We need the lower half of the hollow base from which a delta robot's three shoulder drives hang; 60 a year. Datum: robot axis, z = 0 on the seam.

- Upper half: rim of 267 radius with flats at x = ±237 and y = ±247; twenty M5 screws and two 6 mm dowels at (230.5, −80) and (−230.5, −60).
- Drives at −60, 60 and 180°, seated at z = −79. With x outward along each azimuth: neck 141 x 57 centred on (150, 61.5), M8 screws at x = 102 and 198, y = 51 and 73, dowels at (120, 53) and (176, 73), 32 mm cable hole at (150, 63). The necks are set on flange sealant.
- Each drive brings 111 N m about a tangential axis 99 mm under its seat.
- Over each azimuth an arm rises within a width of 46 mm; its back passes x = 244, z = −68 at the end of its working range, and z = −38 at the same x when an overrun squeezes its stop pads.
- A lead socket with M20 fine thread sits under the centre.
- The protective earth's lug sits inside at (110, 60), z = −55, on bare metal under an M6 screw.

Splash must stay out, to IP54.

A wide, ribbed shell at 60 a year suits sand casting in A356, with T6 heat treatment. Welded sheet would distort at the seats, and a die would not repay itself.

The wall is nominally 6 mm, with six ribs running from a centre boss. At each drive the floor thickens to 15 mm, spot-faced to 13 mm under the screw heads. The torque pulls on screw rows 96 mm apart: 111/0.096 = 1.2 kN, shared by two screws.

Each arm gets a wedge-shaped relief, 50 mm wide at its ramp and flaring outward. The wall follows it inside, so the bowl stays closed.

Seam and seats are milled. A groove 1.5 mm deep in the rim takes a 2 mm cord and squeezes it by a quarter. For each drive one dowel hole is round and the other is a slot pointing at it, so small errors in their distance don't jam the joint. The M5 rim threads are 11 mm deep.

CAD program (CadQuery, mm):

```python
"""Base bowl."""

from math import cos, radians, sin, tan
import cadquery as cq

AZIMUTHS = (-60, 60, 180)  # arms 1, 2 and 3
SHOULDER_R, SHOULDER_Z = 150, 840
PITCH = {3: 0.5, 4: 0.7, 5: 0.8, 6: 1, 8: 1.25, 12: 1.75}
TAP_DRILL = {3: 2.5, 4: 3.3, 5: 4.2, 6: 5, 8: 6.8, 12: 10.2}
CLEARANCE = {3: 3.4, 4: 4.5, 5: 5.5, 6: 6.6, 8: 9, 12: 13.5}
DOWEL = 6
DOWEL_HOLE_L = 13
TIGHT = 0.02
SLIP = 0.03
LEAD_IN, DOWEL_SLOT = 0.5, 1
STOCK, DRAFT = 3, 2  # machining stock and draft of the castings
SEAM_Z = SHOULDER_Z + 178
BASE_R, BASE_H, BASE_CONE, BASE_ROUND = 267, 77, 15, 33
FLAT_X, FLAT_Y, FLAT_ROUND = 237, 247, 6
BASE_WALL, RIM_W, RIM_DRAFT = 6, 17, 3
RIB_T, RIB_H, HUB_BOSS_D = 6, 22, 44
RIM_SCREW_R, RIM_SCREW_ANGLES = 259, (29, 40, 51)
RIM_SCREW_Y, RIM_SCREW_X = 240, (32, 94)
RIM_THREAD_L = 11
SEAL_INSET = 13
GROOVE_W = 3.175
GROOVE_DEPTH = 1.5
RIM_DOWELS = [(FLAT_X - 6.5, -80), (6.5 - FLAT_X, -60)]  # uneven, so that the halves close one way only
RELIEF_W, RELIEF_FOOT, RELIEF_SLOPE = 52, 207, 50
SEAT_Z, SEAT_T, NECK_SPOT = -79, 13, 16  # the faces that carry the drive housings
LEAD_THREAD, LEAD_SEAT_D = 20, 30  # the socket for the fourth axis, under the middle of the bowl
EARTH_AT, EARTH_Z, EARTH_SPOT, EARTH_THREAD_L = (110, 60), -55, 20, 11
FACE_Z = -33  # from the middle plane of the arm
POD_R = 77
POD_STRAIGHT = 20
POD_ROUND = 13
NECK_L = 57
NECK_LEAN = 5
NECK_TOP = SEAM_Z + SEAT_Z - SHOULDER_Z
NECK_SCREWS = [(x, z) for x in (-48, 48) for z in (-18, -40)]
NECK_DOWELS, CABLE_WAY, CABLE_WAY_Z = [(-30, -20), (26, -40)], 32, -30


def polar(r, angle):
    return r * cos(radians(angle)), r * sin(radians(angle))


def slope(angle):
    return tan(radians(angle))


RIM_SCREWS = [(i * x, j * y) for j in (-1, 1) for i in (-1, 1) for x, y in [*(polar(RIM_SCREW_R, a) for a in RIM_SCREW_ANGLES), *((x, RIM_SCREW_Y) for x in RIM_SCREW_X)]]


def on_seat(points):
    """Where points of a housing's neck (x, z) lie in the bowl, for all three arms."""
    places = []
    for a in AZIMUTHS:
        c, s = polar(1, a)
        for x, z in points:
            u, v = SHOULDER_R + x, -FACE_Z - z
            places.append((u * c - v * s, u * s + v * c))
    return places


def dowel_slots():
    """The second dowel hole of each housing is a slot that points at the first."""
    ends = on_seat(NECK_DOWELS)
    return [cq.Plane((*b, SEAT_Z), (b[0] - a[0], b[1] - a[1], 0), (0, 0, 1)) for a, b in zip(ends[::2], ends[1::2])]


def outline(corners):
    """A closed sketch through corners (u, v), or (u, v, radius) where the corner is rounded."""
    points = [c[:2] for c in corners]
    sketch = cq.Sketch().polygon(points + points[:1])
    for c in corners:
        if len(c) > 2 and c[2]:
            sketch = sketch.reset().vertices(cq.selectors.NearestToPointSelector((c[0], c[1], 0))).fillet(c[2])
    return sketch.reset()


def turned(corners):
    """The solid of revolution about z of a half section (r, z)."""
    return cq.Workplane("XZ").placeSketch(outline(corners)).revolve(360, (0, 0, 0), (0, 1, 0))


def around(body, angles):
    """Copies of a body, turned about z."""
    return cq.Workplane().newObject([body.val().rotate((0, 0, 0), (0, 0, 1), a) for a in angles])


def drilled(d, depth):
    """A blind hole along -z with its drill point."""
    return turned([(0, 0), (d / 2, 0), (d / 2, -depth), (0, -depth - d / 2 / slope(59))])


def tap_drill_depth(d, depth):
    return depth + 3 * PITCH[d]


def tapped(d, depth):
    """A blind thread along -z, with the tap drill three pitches deeper."""
    r, deep = TAP_DRILL[d] / 2, tap_drill_depth(d, depth)
    return turned([(0, 0), (d / 2, 0), (d / 2, -depth), (r, -depth), (r, -deep), (0, -deep - r / slope(59))])


def bored(d, depth, lead_in=LEAD_IN):
    """A flat-bottomed seat along -z with a lead-in."""
    mouth = [(d / 2 + lead_in, 0), (d / 2, -lead_in)] if lead_in else [(d / 2, 0)]
    return turned([(0, 0), *mouth, (d / 2, -depth), (0, -depth)])


def sink(body, cutter, places, z=0):
    """Subtracts a hole at each place on a level."""
    holes = cq.Workplane("XY", origin=(0, 0, z)).pushPoints(places).eachpoint(lambda loc: cutter.val().moved(loc), True)
    return body.cut(holes)


def boss(d, height, root=3):
    """A drafted cast boss along z with a rounded root, sunk 1 into its wall."""
    r = d / 2 + height * slope(DRAFT)
    return turned([(0, -1), (r + root + 1, -1), (r + root + 1, 0), (r, 0, root), (d / 2, height), (0, height)])


def dish_skin():
    """The outside of a base half, its stock below the seam."""
    flats = (
        cq.Workplane("XY", origin=(0, 0, -2 * STOCK))
        .rect(2 * (FLAT_X + 2 * STOCK * slope(DRAFT)), 2 * (FLAT_Y + 2 * STOCK * slope(DRAFT)))
        .extrude(2 * BASE_H, taper=DRAFT)
    )
    return (
        turned([(0, -STOCK), (BASE_R + STOCK * slope(BASE_CONE), -STOCK), (BASE_R - BASE_H * slope(BASE_CONE), BASE_H, BASE_ROUND), (0, BASE_H)])
        .intersect(flats)
        .faces("%PLANE and (not |Z)")
        .edges("not %LINE")
        .fillet(FLAT_ROUND)
    )


def dish_room(rib_angles):
    """The inside of a base half, less its ribs and centre boss."""
    floor, lean = BASE_H - BASE_WALL, slope(RIM_DRAFT)
    room = turned([(0, -2 * STOCK), (BASE_R - RIM_W + 2 * STOCK * lean, -2 * STOCK), (BASE_R - RIM_W - floor * lean, floor, BASE_ROUND - BASE_WALL), (0, floor)])
    for angles, flat in (((0, 180), FLAT_X), ((90, 270), FLAT_Y)):
        inside = flat - RIM_W
        wall = [(inside + 3 * STOCK * lean, -3 * STOCK), (inside - (floor + 1) * lean, floor + 1, 22), (inside - 40, floor + 1), (inside - 40, BASE_H),
                (BASE_R, BASE_H), (BASE_R, -3 * STOCK)]
        room = room.cut(around(cq.Workplane("XZ").placeSketch(outline(wall)).extrude(BASE_R, both=True), angles))
    root = RIB_T / 2 + RIB_H * slope(DRAFT)
    side = [(RIB_T / 2, floor - RIB_H, 2), (root, floor + 0.5, 4), (root + 5, floor + 0.5), (root + 5, BASE_H)]
    rib = cq.Workplane("YZ").placeSketch(outline(side + [(-c[0], *c[1:]) for c in side[::-1]])).extrude(BASE_R)
    for angle in rib_angles:
        room = room.cut(around(rib, [angle]))
    return room.cut(boss(HUB_BOSS_D, RIB_H + 3).mirror("XY").translate((0, 0, floor + 0.5)))


def seal_line(inset):
    """The outline of the rim, set in by so much."""
    return (
        cq.Sketch()
        .circle(BASE_R - inset)
        .rect(2 * (FLAT_X - inset), 2 * (FLAT_Y - inset), mode="i")
        .vertices()
        .fillet(40 - inset)
        .reset()
    )


def seal_groove(width, depth):
    outer, inner = (cq.Workplane().placeSketch(seal_line(SEAL_INSET + i * width / 2)).extrude(-depth) for i in (-1, 1))
    return outer.cut(inner)


def relief(grow=0):
    """The wedge that an arm rises into, or grown by a wall."""
    ramp = cq.Plane((RELIEF_FOOT, 0, -BASE_H), (0, 1, 0), (cos(radians(RELIEF_SLOPE)), 0, sin(radians(RELIEF_SLOPE))))
    w, deep = RELIEF_W / 2 - 1 + grow, 60
    wide = w + deep * slope(5)
    section = outline([(-w, grow, 5 + grow), (w, grow, 5 + grow), (wide, grow - deep), (-wide, grow - deep)])
    return cq.Workplane(ramp).placeSketch(section).extrude(120, both=True)


def neck_pad(z, width, length, rounding, height, taper):
    """A drafted pad under the neck of each housing."""
    pad = (
        cq.Workplane("XY", origin=(SHOULDER_R, NECK_L / 2 - FACE_Z, z))
        .placeSketch(cq.Sketch().rect(width, length).vertices().fillet(rounding).reset())
        .extrude(height, taper=taper)
    )
    return around(pad, AZIMUTHS)


def bowl_casting():
    neck_w = 2 * (POD_R / cos(radians(NECK_LEAN)) - (NECK_TOP - POD_STRAIGHT) * slope(NECK_LEAN))
    inside = (
        dish_room(range(0, 360, 60))
        .mirror("XY")
        .cut(around(relief(BASE_WALL + 1), AZIMUTHS))
        .cut(neck_pad(SEAT_Z + SEAT_T + 2, neck_w - 16, NECK_L - 10, 10, -SEAT_T / 2 - 1, -35))
        .cut(boss(16, EARTH_Z + BASE_H - BASE_WALL + 2.5).translate((*EARTH_AT, BASE_WALL - BASE_H - 0.5)))
        .union(turned([(0, 3), (11, 3, 3), (13, 40), (0, 40)]).translate((0, 0, BASE_WALL - BASE_H)))
    )
    return (
        dish_skin()
        .mirror("XY")
        .union(neck_pad(SEAT_Z - 2, neck_w, NECK_L, POD_ROUND, 16, -DRAFT))
        .union(turned([(0, SEAT_Z - 2), (LEAD_SEAT_D / 2, SEAT_Z - 2), (LEAD_SEAT_D / 2 + 2, 1 - BASE_H), (0, 1 - BASE_H)]))
        .cut(around(relief(), AZIMUTHS))
        .cut(inside)
    )


machined = cq.Workplane("XY", origin=(0, 0, SEAT_Z)).rect(3 * BASE_R, 3 * BASE_R).extrude(-SEAT_Z)
bowl = bowl_casting().intersect(machined).cut(seal_groove(GROOVE_W, GROOVE_DEPTH))
bowl = sink(bowl, tapped(5, RIM_THREAD_L), RIM_SCREWS)
bowl = sink(bowl, drilled(DOWEL - TIGHT, DOWEL_HOLE_L), RIM_DOWELS)
inside = SEAT_Z + 2 * SEAT_T
bowl = sink(bowl, bored(NECK_SPOT, SEAT_T, 0), on_seat(NECK_SCREWS), inside)
bowl = sink(bowl, bored(CLEARANCE[8], 2 * SEAT_T, 0), on_seat(NECK_SCREWS), inside)
bowl = sink(bowl, bored(DOWEL + SLIP, 2 * SEAT_T).mirror("XY"), on_seat(NECK_DOWELS[:1]), SEAT_Z)
for plane in dowel_slots():
    slot_w = DOWEL + SLIP
    mouth_w = slot_w + 2 * LEAD_IN
    bowl = bowl.cut(cq.Workplane(plane).slot2D(DOWEL_SLOT + slot_w, slot_w).extrude(2 * SEAT_T))
    bowl = bowl.cut(cq.Workplane(plane).slot2D(DOWEL_SLOT + mouth_w, mouth_w).extrude(2 * LEAD_IN, taper=45))
bowl = sink(bowl, bored(CABLE_WAY, 2 * SEAT_T, 0), on_seat([(0, CABLE_WAY_Z)]), inside)
bowl = sink(bowl, bored(LEAD_THREAD, SEAT_T + 2, 0), [(0, 0)], SEAT_Z + SEAT_T + 2)
bowl = sink(bowl, bored(EARTH_SPOT, 3, 0), [EARTH_AT], EARTH_Z + 3)  # bare seat of the earth lug
bowl = sink(bowl, tapped(6, EARTH_THREAD_L), [EARTH_AT], EARTH_Z)

result = bowl
```
